- Closes the top of a robot's sensor mast and carries the fixed shaft on which the camera head turns.
- Datum: the mast's upper end face, on its axis.
- Mast: Ø88 outside, bored to 80 for 28 mm down. Three countersunk M4 holes at 0, 120 and 240°, 10 mm down.
- Head's shaft: flange Ø38 with its face 6 mm above the datum, pilot Ø18 × 2, four M4 threads on Ø28 at 45°.
- Cables and a hose rise through the middle in a rubber bush for a 12 mm hole.
- The head comes off for service together with this part. Mast and head hold slight air pressure.
- 150 N sideways on the head, up to 146 mm above the shaft's flange.
- Rain. Build 60 a year.

Since head and cap lift off together, the joint to the mast must seal without adhesive. A plug 18 mm long and 79.8 mm across slides into the tube with an O-ring near its lower end, below the three locking screws. Their 9.5 mm threads are blind in a wall 15.9 mm thick. Above the screws the ring would leave their holes open to the air inside, and the mast would leak round their heads. On its way in and out the O-ring crosses the mast's three 4.5 mm screw holes, whose sharp inner edges can cut it. The mast's designer is therefore asked to round these edges by 0.5 mm before the cap first goes in, and the ring is greased at each fitting. The groove is placed to suit: it begins 13.35 mm below the datum, and the rounded edges end at 10 + 2.25 + 0.5 = 12.75 mm, so the seated ring lies clear of them by 0.6 mm.

A 6 mm plate rests on the tube's end and brings the shaft's flange to its height. An 18 mm recess, 2.5 mm deep, centres the 2 mm pilot and leaves 0.5 mm under it, so the flange seats on its face. The pull gives 150 × 0.146 = 21.9 N m. It can come from any side, so at worst it tips the flange over its edge, 19 mm out, in line with one of the four M4 screws. That screw takes 21 900 × 33 / (33² + 2 × 19² + 5²) = 394 N, a tenth of the 4 kN or so to which an M4 of class 8.8 is tightened.

Those screws go in from below. The plug is hollowed to 48 mm, which leaves room for heads on a 28 mm circle and for the bush in its 12 mm hole. The flange has neither gasket nor O-ring: liquid flange sealant closes its face against air and rain, and sealing thread locker closes the four threads, which go right through it.

Turned from 6061, with the holes drilled afterwards; anodised.

The part in FreeCAD (millimetres):

```python
"""Mast cap, upright on the mast's axis. z counts from the ground: the mast's upper end face, the brief's datum, is at z = 967."""

import math
import FreeCAD as App
import Part
from FreeCAD import Vector

PITCH = {2: 0.4, 2.5: 0.45, 3: 0.5, 4: 0.7, 5: 0.8, 6: 1, 8: 1.25}
CLEARANCE = {2.5: 2.9, 3: 3.4, 4: 4.5, 5: 5.5, 6: 6.6, 8: 9}
DRILL_POINT = math.tan(math.radians(20))  # height of a 140 degree point over its radius
EDGE, LEAD_IN = 0.5, 1
CORD_DEPTH = 1.5
CORD_GROOVE = 2.65
Z = Vector(0, 0, 1)


def ring(pcd, count, start=0, z=0):
    """Mouths of holes on a bolt circle."""
    return [polar(pcd / 2, start + k * 360 / count, z) for k in range(count)]


def polar(radius, angle, z=0):
    return Vector(radius * math.cos(math.radians(angle)), radius * math.sin(math.radians(angle)), z)


def revolved(*points):
    """A round piece from the (diameter, z) corners of its half section."""
    corners = [Vector(d / 2, 0, z) for d, z in points]
    return Part.Face(Part.makePolygon(corners + corners[:1])).revolve(Vector(0, 0, 0), Z, 360)


def cord_groove(seat, z, play):
    """The four corners of an O-ring groove in a spigot, from z on."""
    root, far = seat - 2 * CORD_DEPTH, z + CORD_GROOVE
    return (seat - play, z), (root, z), (root, far), (seat - play, far)


def tapped(size, depth):
    """Cutter for a blind tapped hole, its mouth at the origin and its depth along -z."""
    pitch = PITCH[size]
    core, floor = size - pitch, depth + 2 * pitch
    return revolved((0, 0), (size, 0), (size, -depth), (core, -depth), (core, -floor), (0, -floor - DRILL_POINT * core / 2))


HOST_WALL = 6
TRUNNION_FACE = -15
TRUNNION_PILOT = 18
TRUNNION_SCREWS = ring(28, 4, 45, TRUNNION_FACE)
MAST_D = 88
MAST_BORE = 80
BOX_FLOOR = 982
PAN_AT = Vector(0, 0, BOX_FLOOR + HOST_WALL)
MAST_TOP, MAST_CAP_T = BOX_FLOOR + HOST_WALL + TRUNNION_FACE, 6
MAST_END = MAST_TOP - MAST_CAP_T
MAST_ANGLES, BUSH_HOLE, MAST_HOLLOW = (0, 120, 240), 12, 48  # the hollow leaves the plug's wall thick enough for blind screw holes
MAST_SCREW_Z = MAST_END - 10

foot, seat = MAST_END - 18, MAST_BORE - 0.2
cap = revolved(
    (BUSH_HOLE, MAST_END),
    (MAST_HOLLOW, MAST_END),
    (MAST_HOLLOW, foot),
    (seat - 2 * LEAD_IN, foot),
    (seat, foot + LEAD_IN),
    *cord_groove(MAST_BORE, foot + 2, play=0.2),
    (seat, MAST_END),
    (MAST_D, MAST_END),
    (MAST_D, MAST_TOP - LEAD_IN),
    (MAST_D - 2 * LEAD_IN, MAST_TOP),
    (TRUNNION_PILOT + 2 * EDGE, MAST_TOP),
    (TRUNNION_PILOT, MAST_TOP - EDGE),
    (TRUNNION_PILOT, MAST_TOP - 2.5),
    (BUSH_HOLE, MAST_TOP - 2.5),
)

for place in TRUNNION_SCREWS:
    cap = cap.cut(Part.makeCylinder(CLEARANCE[4] / 2, MAST_CAP_T, PAN_AT + place, -Z))

screw_hole = tapped(4, 9.5)
for angle in MAST_ANGLES:
    place = App.Placement(polar(MAST_BORE / 2, angle, MAST_SCREW_Z), App.Rotation(Z, polar(1, angle)))
    cap = cap.cut(screw_hole.transformed(place.toMatrix()))

result = cap
Part.show(result)
```
